Hands, hair and sleeves must be kept out of a robot's lift drive, which stands on top of its outer arm. Datum: the lifting shaft's axis at the arm's top face, x toward the arm's free end, z up.
- Arm: flat top, 39 mm either side of the middle; M3 threads at (19, ±31.8) and (−75, ±35.5). A sheet deck, 2 thick, ends at x = −71.5; round the rear threads it is notched, from x = −79 and outward of y = ±31.5.
- Bracket: to ±35.8, from x = −68 to −7, 12 high.
- Motor at (−47, −15): 38.4 square to z = 35, then 38 round to z = 103, with 200 V leads strapped to its +y side.
- Screw at (−27, 17), with a 20 mm nut that rises to z = 203.
- Carriage from the shaft to past the screw: radius 13.5 round the shaft, rising to z = 200 there; from there 23 wide, ending 46.5 from the shaft's axis. A collar below it, 15 in radius, rises to z = 170.
- The arm swings at 600°/s; users lean on it.
- Indoors, 5 to 40 °C; 1,500 a year.

At 1,500 a year a closed shape this deep suits injection moulding. I take ABS of class V0, as there are 200 V leads inside.

The cover is 211 mm high, 103 long without its tabs and 78 wide, with a wall of 2.5 mm. It is open below, so one core forms the inside. The sides have 0.7° of draft; more would cost width at the top or push the foot over the arm's edge.

Motor and screw stand at the back, so the back is a full-width box. In front only the slim carriage rises. There the cover narrows to a nose round the shaft, 29.5 mm in radius at the foot and tapering toward 18 at the top, which keeps mass off the tip. A low skirt round the nose reaches the front screws, and its ledge sweeps up into the box.

The front screws sit in open pockets in the skirt's corners, the rear ones on two tabs. All four seats are 4 mm thick and can be reached from above.

The part in CadQuery (millimetres):

```python
"""Tall cover. The lifting shaft's axis stands at x = 175, y = 0, and the arm's top face lies at z = 331."""

import math
import cadquery as cq

LINK_2 = 175
CLEAR = {2.5: 2.9, 3: 3.4, 4: 4.5, 5: 5.5, 8: 9}


def both_sides(*spots):
    return [(x, side * y) for x, y in spots for side in (1, -1)]


ARM2_TOP = 331
ARM2_X = (-42, 215)
WALL, COVER_DRAFT, COVER_TOP, COVER_X, COVER_HALF, COVER_EDGE = 2.5, 0.7, 542, (104, 207), 39, 3.2
STEP_X, STEP_EDGE, LEDGE_Z, LEDGE_SWEEP = (149, 147), 7, (337, 348.5), 14
NOSE_R, NOSE_HALF, NOSE_TOP, NOSE_SLOPE, NOSE_EDGE = (29.5, 18), (36.2, 34), 539, 6, 6
COVER_FRONT_SCREWS, COVER_TAB_SCREWS, TAB_T, TAB_WIDE = both_sides((194, 31.8)), both_sides((100, 35.5)), 4, 7


def rounded(x, y, r):
    """A rounded rectangle between two x and two y."""
    return (
        cq.Sketch()
        .push([(sum(x) / 2, sum(y) / 2)])
        .rect(x[1] - x[0], y[1] - y[0])
        .reset()
        .vertices()
        .fillet(r)
        .reset()
    )


def drafted(plan, start, end, angle):
    """The plan at the height start, drawn in by the draft angle toward the height end."""
    return cq.Workplane("XY", origin=(0, 0, start)).placeSketch(plan).extrude(end - start, taper=angle)


def beam_plan(x, half, bulge, corner):
    """A long plan with a bowed front and round corners."""
    back, front = x
    outline = (
        cq.Workplane("XY")
        .moveTo(back, -half)
        .lineTo(front - bulge, -half)
        .threePointArc((front, 0), (front - bulge, half))
        .lineTo(back, half)
        .close()
    )
    return cq.Sketch().face(outline.val()).vertices().fillet(corner).reset()


def nose_plan(z, inset, r, half):
    """The round front of the tall cover, with flanks that run back to the step."""
    r, half, reach = r - inset, half - inset, STEP_X[1] - LINK_2
    a = math.atan2(half, reach) - math.acos(r / math.hypot(half, reach))
    x, y, back = LINK_2 + r * math.cos(a), r * math.sin(a), STEP_X[1] - 5
    flank = half + (y - half) * (back - STEP_X[1]) / (x - STEP_X[1])
    return (
        cq.Workplane("XY", origin=(0, 0, z))
        .moveTo(x, y)
        .lineTo(back, flank)
        .lineTo(back, -flank)
        .lineTo(x, -y)
        .threePointArc((LINK_2 + r, 0), (x, y))
        .close()
        .val()
    )


def cover_body(inset):
    """The tall cover as a solid, or with an inset the room inside it."""
    low, over, front, slope = ARM2_TOP - inset, COVER_TOP + 3, ARM2_X[1], math.radians(NOSE_SLOPE)

    sections = [nose_plan(low, inset, NOSE_R[0], NOSE_HALF[0]), nose_plan(over, inset, NOSE_R[1], NOSE_HALF[1])]
    roof = cq.Plane((STEP_X[1], 0, NOSE_TOP - inset), (0, 1, 0), (math.sin(slope), 0, math.cos(slope)))
    nose = (
        cq.Workplane(obj=cq.Solid.makeLoft(sections, True))
        .cut(cq.Workplane(roof).rect(300, 300).extrude(50))
        .faces(">Z")
        .edges("not <X")
        .fillet(NOSE_EDGE - inset)
    )

    foot, head = (STEP_X[0] - inset, LEDGE_Z[1] - inset), (STEP_X[1] - inset, COVER_TOP - inset)
    start = (COVER_X[0] - 9, low - 9)
    side = (  # the ledge sweeps up into the step
        cq.Sketch()
        .polygon([start, (front, low - 9), (front, LEDGE_Z[0] - inset), foot, head, (COVER_X[0] - 9, head[1]), start])
        .vertices(cq.selectors.NearestToPointSelector((*foot, 0)))
        .fillet(LEDGE_SWEEP + inset)
        .reset()
        .vertices(cq.selectors.NearestToPointSelector((*head, 0)))
        .fillet(STEP_EDGE - inset)
        .reset()
    )
    profile = cq.Workplane("XZ", origin=(0, 2 * COVER_HALF, 0)).placeSketch(side).extrude(4 * COVER_HALF)

    def across(e):
        return e.geomType() == "LINE" and abs(e.Center().y) < 1 and e.Center().x > COVER_X[0] + 8

    plan = beam_plan((COVER_X[0] + inset, COVER_X[1] - inset), COVER_HALF - inset, 7, 5.5 - inset)
    return (
        drafted(plan, low, over, COVER_DRAFT)
        .intersect(profile)
        .edges()
        .filter(lambda e: e.BoundingBox().zmin > ARM2_TOP + 1 and not across(e))
        .fillet(COVER_EDGE - inset)
        .union(nose)
    )


# The room inside, less the two front corners of the skirt, filled round the screw pockets
room = cover_body(WALL)
r = TAB_WIDE / 2 + 2.3
for x, y in COVER_FRONT_SCREWS:
    side = math.copysign(1, y)
    corner = rounded((x - r, x + 3 * r), sorted((y - side * r, y + side * 3 * r)), r)
    room = room.cut(drafted(corner, ARM2_TOP, LEDGE_Z[1], -1))

seat = ARM2_TOP + TAB_T
cover = cover_body(0)
for x, y in COVER_TAB_SCREWS:
    tab = rounded((x - TAB_WIDE / 2, COVER_X[0] + 6), (y - TAB_WIDE / 2 + 0.2, y + TAB_WIDE / 2 - 0.2), 2.5)
    cover = cover.union(drafted(tab, ARM2_TOP, seat, 1))
cover = cover.cut(room)

# Screw pockets and clearance holes
for x, y in COVER_FRONT_SCREWS:
    cover = cover.cut(
        cq.Workplane(obj=cq.Solid.makeCone(TAB_WIDE / 2 - 0.3, TAB_WIDE / 2, LEDGE_Z[1] - seat, cq.Vector(x, y, seat)))
    )
screws = (
    cq.Workplane("XY", origin=(0, 0, ARM2_TOP))
    .pushPoints(COVER_FRONT_SCREWS + COVER_TAB_SCREWS)
    .circle(CLEAR[3] / 2)
    .extrude(TAB_T)
)
cover = cover.cut(screws)

result = cover
```
